Two of these flank the camera on a trainer quadcopter's nose and take the blow when it noses in or rolls over. We use 400 a year, and would like left and right to be one piece.

Coordinates are y toward the tail and z up from the base plate's underside.
- Base plate, top at z = 3: a closed slot from y = −43.88 to −39.22, and a notch open forward of −49.9.
- Deck, z = 17 to 19: a closed slot from y = −24.78 to −20.02, and a notch open forward of −31.4. All slots are 2.1 mm wide.
- Cross standoffs: M2 screws at (−45.7, 28.9) and (−55.5, 7.9).

Call their midpoint the origin, u up the line joining them and w forward, square to it. The lens face is at u = 0.8, w = 0.5. Soft lugs pass through the plate, with corners (u, w) at (10.2, −4.4), (10.2, −11.8), (3.7, −15.2), (3.7, −4.4) and at (−3.7, −4.4), (−3.7, −14.6), (−5, −15), (−9, −8.2), (−8, −4.4).

A flat 2 mm plate of phenolic laminate, routed in one set-up, does this. With no chamfer or countersink it has no handedness, so one piece serves both sides.

The front edge runs at w = 2.65, which puts it 2.15 mm ahead of the lens. The plate rises to about z = 31.7, above the upper standoff, so in a roll-over it touches before the standoff and the lens.

The closed-slot tabs are 0.04 mm longer than their slots, for a push fit, with 0.4 mm corner radii to lead them in. Round reliefs of 0.8 mm radius at the tab roots let the shoulders seat. The upper shoulders stand at z = 17.04, so the deck presses the plate down as its screws tighten.

Two windows take the lugs, and a slot lies between them. The standoff screws pass through 2.2 mm holes. The front edge also has two shallow notches.

The model, in OpenSCAD:

```openscad
// Cage plate, drawn lying flat: X is the brief's y, Y is its z, and Z is the plate's thickness.

$fn = 96;

BOTTOM_T = 3;
TOP_T = 2;
CAGE_T = 2;
BAY = 14;                                  // clear height between the base plate and the deck
TOP_Z = BOTTOM_T + BAY;
DECK_Z = TOP_Z + TOP_T;
WINDOW_R = 0.7;
M2_CLEAR = 2.2;
TILT = 25;
CAGE_Y = -50.6;                            // midway between the cross standoffs
CAGE_Z = 18.4;
CROSS_U = 11.6;
CAGE_RIM = 2.65;
CAGE_BACK = -31.5;
CAGE_HEEL = -34.1;
CAGE_TAIL = -17.5;
TOP_TAB = [-24.8, -20];
LOW_TAB = [-43.9, -39.2];
NOSE_TAB = -50;
TAB_SHORT = 0.2;
TAB_R = 0.4;                               // the tabs' round corners lead them in
SHOULDER_Z = TOP_Z + 0.04;                 // 0.04 above the deck's underside, so that the deck's screws press the plate down
RELIEF_R = 0.8;
UPPER_WINDOW = [[10.2, -4.4], [10.2, -11.8], [3.7, -15.2], [3.7, -4.4]];
LOWER_WINDOW = [[-3.7, -4.4], [-3.7, -14.6], [-5, -15], [-9, -8.2], [-8, -4.4]];
SIDE_SLOT = [[1.1, -4.2], [1.1, -14.4], [-1.1, -14.4], [-1.1, -4.2]];

function xy(c) = [c[0], c[1]];
function unit(v) = v / norm(v);

// The points of an arc of radius r that rounds corner p between its neighbours a and b.
function round_corner(a, p, b, r) =
    let (
        to_a = unit(a - p),
        to_b = unit(b - p),
        half = acos(to_a * to_b) / 2,
        centre = p + unit(to_a + to_b) * r / sin(half),
        from = p + to_a * r / tan(half) - centre,
        start = atan2(from[1], from[0]),
        sweep = -sign(cross(to_a, to_b)) * (180 - 2 * half),
        steps = max(2, ceil($fn * abs(sweep) / 360))
    )
    [for (i = [0:steps]) centre + r * [cos(start + sweep * i / steps), sin(start + sweep * i / steps)]];

// A closed outline through corners [x, y, radius].
module profile(corners) {
    n = len(corners);
    polygon([
        for (i = [0:n - 1])
            let (c = corners[i])
            each c[2] > 0
                ? round_corner(xy(corners[(i + n - 1) % n]), xy(c), xy(corners[(i + 1) % n]), c[2])
                : [xy(c)]
    ]);
}

// [y, z] of a point in the cage's slanted frame.
function on_cage(u, w) = [
    CAGE_Y + u * sin(TILT) - w * cos(TILT),
    CAGE_Z + u * cos(TILT) + w * sin(TILT)
];

module cage_outline() {
    top_u = CROSS_U + CAGE_RIM;
    brow_w = (CAGE_Y + top_u * sin(TILT) - CAGE_BACK) / cos(TILT);
    notch = [[8.7, CAGE_RIM, 0.5], [6.9, 1, 0.7], [5.9, 1, 0.7], [4, CAGE_RIM, 0.5]];
    front = [
        [-13.3, CAGE_RIM, 2.2],
        for (c = notch) [-c[0], c[1], c[2]],
        for (i = [len(notch) - 1:-1:0]) notch[i],
        [top_u, CAGE_RIM, 2.3],
        [top_u, brow_w, 1]
    ];
    difference() {
        profile([
            for (c = front) [each on_cage(c[0], c[1]), c[2]],
            [CAGE_BACK, SHOULDER_Z, 0],
            [TOP_TAB[0], SHOULDER_Z, 0],
            [TOP_TAB[0], DECK_Z, TAB_R],
            [TOP_TAB[1], DECK_Z, TAB_R],
            [TOP_TAB[1], SHOULDER_Z, 0],
            [CAGE_TAIL, SHOULDER_Z, 0],
            [CAGE_TAIL, 13.4, 1],
            [CAGE_HEEL, 9.4, 1.5],
            [CAGE_HEEL, BOTTOM_T, 0],
            [LOW_TAB[1], BOTTOM_T, 0],
            [LOW_TAB[1], TAB_SHORT, TAB_R],
            [LOW_TAB[0], TAB_SHORT, TAB_R],
            [LOW_TAB[0], BOTTOM_T, 0],
            [NOSE_TAB, BOTTOM_T, 0],
            [NOSE_TAB, TAB_SHORT, TAB_R],
            [NOSE_TAB - 1.6, TAB_SHORT, 1]
        ]);
        for (p = [
            [CAGE_BACK + RELIEF_R, SHOULDER_Z],
            [TOP_TAB[0] - RELIEF_R, SHOULDER_Z],
            [TOP_TAB[1] + RELIEF_R, SHOULDER_Z],
            [LOW_TAB[1] + RELIEF_R, BOTTOM_T],
            [LOW_TAB[0] - RELIEF_R, BOTTOM_T],
            [NOSE_TAB + RELIEF_R, BOTTOM_T]
        ])
            translate(p) circle(RELIEF_R);
    }
}

module cage_windows() {
    for (window = [UPPER_WINDOW, SIDE_SLOT, LOWER_WINDOW])
        profile([for (c = window) [each on_cage(c[0], c[1]), WINDOW_R]]);
}

CROSS_HOLES = [for (u = [CROSS_U, -CROSS_U]) on_cage(u, 0)];

linear_extrude(CAGE_T)
    difference() {
        cage_outline();
        cage_windows();
        for (p = CROSS_HOLES)
            translate(p) circle(d = M2_CLEAR);
    }
```
